- Keeps oil at 160 °C on its way into a valve block below, and carries that block.
- Datum: the middle of the valve block's nozzle face; x along the row, y along travel, z up.
- Valve block: top at z = 34; oil port 7 mm, 16.5 deep, with a 9 × 1.5 O-ring sunk round it, at x 0, y −3; four M4 screws from below at y −13.5, x −60.3, −22.2, 15.9 and 54.0.
- Its sloping valves come as near as y = 10 between z 35 and 60.
- Supply fitting: G1/4 at x 0, z 47, facing −y.
- Hangs by two M8 bolts along y, at x ±45, z 74, against pads at y = 11.
- Must hold a 9.5 × 100 cartridge heater (250 W) with an M6 tab screw, a 4 × 62 probe (G1/8) in the oil, a cut-out on an M4 stud and an M6 earth screw.
- 6 bar at most. 48 a year.

The oil should pass close to the cartridge, so the passages run round it: in at z 47, up at y −29, across at z 68 and down at y −3. About 5 mm of metal remains between heater and oil on three sides. Straight drillings from the faces make this path, and two G1/8 plugs close their ends. The probe stands in the last passage and reaches down into the valve block.

6061 bar, 150 × 61 × 50 mm, conducts well and is squared and drilled in a vise. The heater's bore is reamed, because an air gap would overheat the cartridge, and is 102 mm deep for its 100 mm.

Below z 60 the pads' side is cut back from y 11 to 7, which clears the sloping valves by 3 mm. Above it the full depth remains for the two 9 mm mounting holes. It is left bare, so that the earth screw makes contact.

CAD program (build123d, mm):

```python
"""Heater block."""

from collections import defaultdict, namedtuple
from build123d import *

LANE = 6.35
BLOCK_H = 34
UPPER_L = 150
UPPER_H = 50
UPPER_Y = (-50, 11)
UPPER_STEP = (7, 60)
PASSAGE_D, INLET_Z, RISER_Y, CROSSING_Z, PROBE_Y, HEATER_AT, HEATER_D = 7, 47, -29, 68, -3, (-16, 55), 9.5
MOUNT_X = 45
MOUNT_Z = 74
X, Y, Z = Vector(1, 0, 0), Vector(0, 1, 0), Vector(0, 0, 1)
ON_FLOOR = (Align.CENTER, Align.CENTER, Align.MIN)
CLEARANCE = {3: 3.2, 4: 4.5, 5: 6, 6: 7, 8: 9, 10: 11, 12: 13.5, 14: 16, 16: 16.5}
G_EIGHTH = (9.73, 0.907)
G_QUARTER = (13.16, 1.337)


def rectangle(x0, x1, y0, y1):
    return [(x0, y0), (x1, y0), (x1, y1), (x0, y1)]


BLOCK_SCREWS = [(k * LANE, -13.5) for k in (-9.5, -3.5, 2.5, 8.5)]  # the valve block's screws, which pass between its valves' ports
UPPER_TOP = BLOCK_H + UPPER_H
EARTH_X = -25
KEEPER_L = 12
KEEPER_AT = (UPPER_L / 2, HEATER_AT[0] - KEEPER_L, HEATER_AT[1])  # a screw holds the cartridge by its mounting tab
LIMIT_AT = (25, -30, UPPER_TOP)
Drilling = namedtuple("Drilling", "at along d depth thread thread_depth pointed sink seat", defaults=(None, 0, True, 0, False))  # seat: blind, reamed to its floor
POINT = 0.3  # length of a 118 degree drill's point, in diameters


def tap_drill(thread):
    return round(thread[0] - thread[1] + 0.001, 1)


def tapped(point, along, thread, depth, pointed=True):
    """A blind tapped hole, drilled two pitches deeper than its thread."""
    return Drilling(Vector(point), along, tap_drill(thread), round(depth + 2 * thread[1], 1), thread, depth, pointed)


def drill(drillings):
    """Cuts drillings from the part being built. Threads are plain, at their major diameter."""
    alike = defaultdict(list)
    for h in drillings:
        alike[h[2:-1]].append(Location(Plane(h.at, z_dir=h.along)))
    for (d, depth, thread, thread_depth, pointed, sink), places in alike.items():
        with Locations(*places):
            if thread:
                Cylinder(thread[0] / 2, thread_depth, align=ON_FLOOR, mode=Mode.SUBTRACT)
            if depth > thread_depth:
                Cylinder(d / 2, depth, align=ON_FLOOR, mode=Mode.SUBTRACT)
            if sink:
                Cone(sink / 2, d / 2, (sink - d) / 2, align=ON_FLOOR, mode=Mode.SUBTRACT)
            if pointed:
                with Locations((0, 0, depth)):
                    Cone(d / 2, 0, POINT * d, align=ON_FLOOR, mode=Mode.SUBTRACT)


def outline_of(points, radius=0):
    """A polygon with rounded corners."""
    clockwise = sum(a[0] * b[1] - a[1] * b[0] for a, b in zip(points, [*points[1:], points[0]])) < 0
    with BuildSketch(mode=Mode.PRIVATE) as sketch:
        Polygon(*(points[::-1] if clockwise else points), align=None)
        if radius:
            fillet(sketch.vertices(), radius)
    return sketch.sketch


def block(x0, x1, y0, y1, z0, z1, radius=0, mode=Mode.ADD):
    """A box with rounded upright edges, in the part being built."""
    extrude(Plane.XY.offset(z0) * outline_of(rectangle(x0, x1, y0, y1), radius), z1 - z0, mode=mode)


HEATER_BLOCK_DRILLINGS = [
    tapped((0, UPPER_Y[0], INLET_Z), Y, G_QUARTER, 11.5, False), Drilling(Vector(0, UPPER_Y[0], INLET_Z), Y, PASSAGE_D, RISER_Y - UPPER_Y[0] + 1),
    tapped((0, RISER_Y, UPPER_TOP), -Z, G_EIGHTH, 8.5, False), Drilling(Vector(0, RISER_Y, UPPER_TOP), -Z, PASSAGE_D - 0.5, UPPER_TOP - INLET_Z),
    tapped((0, UPPER_Y[0], CROSSING_Z), Y, G_EIGHTH, 8.5, False), Drilling(Vector(0, UPPER_Y[0], CROSSING_Z), Y, PASSAGE_D - 1, PROBE_Y - UPPER_Y[0]),
    tapped((0, PROBE_Y, UPPER_TOP), -Z, G_EIGHTH, 8.5, False), Drilling(Vector(0, PROBE_Y, UPPER_TOP), -Z, PASSAGE_D, UPPER_H + 1),
    Drilling(Vector(UPPER_L / 2, *HEATER_AT), -X, HEATER_D, 102),
    tapped(KEEPER_AT, -X, (6, 1), 12), tapped((EARTH_X, HEATER_AT[0], UPPER_TOP), -Z, (6, 1), 13),  # the heater's keeper, the earth screw
    tapped(LIMIT_AT, -Z, (4, 0.7), 7.5),
    *(Drilling(Vector(s * MOUNT_X, UPPER_Y[0], MOUNT_Z), Y, CLEARANCE[8], UPPER_Y[1] - UPPER_Y[0] + 1) for s in (-1, 1)),
    *(tapped((x, y, BLOCK_H), Z, (4, 0.7), 7.5) for x, y in BLOCK_SCREWS),
]

with BuildPart() as part:
    block(-UPPER_L / 2, UPPER_L / 2, *UPPER_Y, BLOCK_H, UPPER_TOP)
    block(-UPPER_L / 2, UPPER_L / 2, UPPER_STEP[0], UPPER_Y[1], BLOCK_H, UPPER_STEP[1], mode=Mode.SUBTRACT)  # room for the sloping valves
    drill(HEATER_BLOCK_DRILLINGS)

result = part.part
```
